A micro servo focuses a camera lens by turning a gear on its barrel. We need the servo's gear, 300 a year.

The lens gear has 40 teeth of module 0.5, a 20° pressure angle and 3 mm of width, starting level with the servo's collar. Its axis is 18 mm from the servo's. It turns by 70° each way and moves 0.1 mm along its axis each way as it does. The servo has 180° of travel in all and stalls at 0.08 N m.

Measured from the servo's collar, its serrated spline is 4 mm across and 2.8 mm long. An M2 screw with a 5.8 mm head goes into its end. A cover leaves 5 mm of height above the collar, and a 9.2 mm radius round the servo's axis. The place is dry, and nobody will oil it.

An 18 mm centre distance with a 40-tooth gear of module 0.5 leaves 32 teeth. The servo then turns 70 × 40/32 = 87.5° each way, 175° of its 180°.

Acetal runs dry against another gear, so I turn a blank and hob it. Stalled, the servo puts 0.08/0.008 = 10 N on the teeth. Over 3 mm of width that gives 10/(3 × 0.5 × 0.36) = 19 MPa at the root, which acetal bears.

The width of 3 mm also exceeds the spline's 2.8 mm, so the screw's head clamps the gear and not the spline's end. The bore is 3.93 mm and presses on to the 4 mm serrations, which cut their own grip.

The teeth of both gears are thinned by 0.06 mm for running play. At the lens that adds up to about 0.7°, far below what focusing needs.

CAD program (build123d, mm):

```python
"""Focus pinion."""

from math import acos, cos, pi, radians, sin, tan
from build123d import *

PRESS = 0.07
BACKLASH = 0.06
FOCUS_MODULE = 0.5
PINION_TEETH = 32
FOCUS_GEAR_W = 3
SPLINE_D = 4


def gear_outline(module, teeth):
    """Involute teeth of 20 degrees, the first on +x."""
    pitch_r, pressure = module * teeth / 2, radians(20)
    base, root, tip = pitch_r * cos(pressure), pitch_r - 1.25 * module, pitch_r + module

    def half_tooth(r):
        roll = acos(min(base / r, 1))
        return (pi * module / 2 - BACKLASH) / (2 * pitch_r) + tan(pressure) - pressure - tan(roll) + roll

    def polar(r, angle):
        return r * cos(angle), r * sin(angle)

    radii, step = [root + (tip - root) * k / 5 for k in range(6)], 2 * pi / teeth
    edges = []
    for middle in (k * step for k in range(teeth)):
        rising, falling = ([polar(r, middle + side * half_tooth(r)) for r in radii] for side in (-1, 1))
        edges += [Edge.make_spline([Vector(p) for p in rising]), Edge.make_three_point_arc(rising[-1], polar(tip, middle), falling[-1]),
                  Edge.make_spline([Vector(p) for p in falling[::-1]]),
                  Edge.make_three_point_arc(falling[0], polar(root, middle + step / 2), polar(root, middle + step - half_tooth(root)))]
    return Face(Wire(edges))


with BuildPart() as gear:
    extrude(gear_outline(FOCUS_MODULE, PINION_TEETH), FOCUS_GEAR_W)
    Hole((SPLINE_D - PRESS) / 2)

result = gear.part
```
